- Lid for a motor's terminal box. It also reaches over the motor's rear end, where a lead comes out.
- Datum: motor axis, in plan.
- Recess in the box: 37 wide, back edge at y −28.5, corner radius 3.6, 1.9 deep. The lid should finish flush with the rim.
- Tapped M2.5 holes in the box: x ±15, y −19.2, for countersunk screws with 4.7 mm heads.
- Motor: 39 diameter. Its rear screws end 0.3 mm below the recess floor, so nothing may hang down.
- It is taken off to plug in two leads, and users see and touch it.
- Quantity: 450 a year.

This is a flat plate with a shaped outline, so it is laser-cut from 5052 sheet. Only the countersinks and the edge are milled, and then it is anodised. At 1.9 mm it fills the recess, and its flat underside clears the motor's screws.

The outline is a straight-sided tongue 36.8 mm wide that ends in a half circle of 18.4 mm radius about the motor's axis. The tongue has 0.1 mm of play in the recess. The round end covers the motor's rear and stays inside its 39 mm diameter, so no edge sticks out.

The holes are 2.7 mm with 5.2 mm countersinks, which bring the 4.7 mm heads flush with the surface. A 0.3 mm chamfer runs round the top edge for the fingers.

CAD program (FreeCAD, mm):

```python
"""Cap."""

import math

import FreeCAD as App
import Part
from FreeCAD import Vector

EDGE = 0.3  # broken edges and lead-ins
CLEAR = {2: 2.2, 2.5: 2.7, 3: 3.4, 4: 4.5, 5: 5.3, 6: 6.2}  # clearance holes
CAP_R = 18.4
CAP_BACK = 28.4
CAP_CORNER = 3.5
CAP_T = 1.9
CAP_SINK = 5.2
CAP_HOLES = [(-15, -19.2), (15, -19.2)]


def cap_outline(play):
    r = CAP_R + play
    back = CAP_BACK + play
    corner = CAP_CORNER + play
    mid = corner * (1 - math.sqrt(0.5))

    right = Vector(r, 0, 0)
    right_low = Vector(r, -back + corner, 0)
    back_right = Vector(r - corner, -back, 0)
    back_left = Vector(-r + corner, -back, 0)
    left_low = Vector(-r, -back + corner, 0)
    left = Vector(-r, 0, 0)

    outline = [
        Part.Arc(right, Vector(0, r, 0), left),
        Part.LineSegment(left, left_low),
        Part.Arc(left_low, Vector(-r + mid, -back + mid, 0), back_left),
        Part.LineSegment(back_left, back_right),
        Part.Arc(back_right, Vector(r - mid, -back + mid, 0), right_low),
        Part.LineSegment(right_low, right),
    ]
    return Part.Face(Part.Wire([curve.toShape() for curve in outline]))


cap = cap_outline(0).extrude(Vector(0, 0, CAP_T))
top_edges = [e for e in cap.Edges if e.BoundBox.ZMin > CAP_T - 0.01]
cap = cap.makeChamfer(EDGE, top_edges)

hole_r = CLEAR[2.5] / 2
sink_r = CAP_SINK / 2
sink_depth = sink_r - hole_r  # 90 degree countersink
for x, y in CAP_HOLES:
    cap = cap.cut(Part.makeCylinder(hole_r, CAP_T + 2, Vector(x, y, -1)))
    cap = cap.cut(Part.makeCone(hole_r, sink_r, sink_depth, Vector(x, y, CAP_T - sink_depth)))

result = cap
Part.show(result)
```
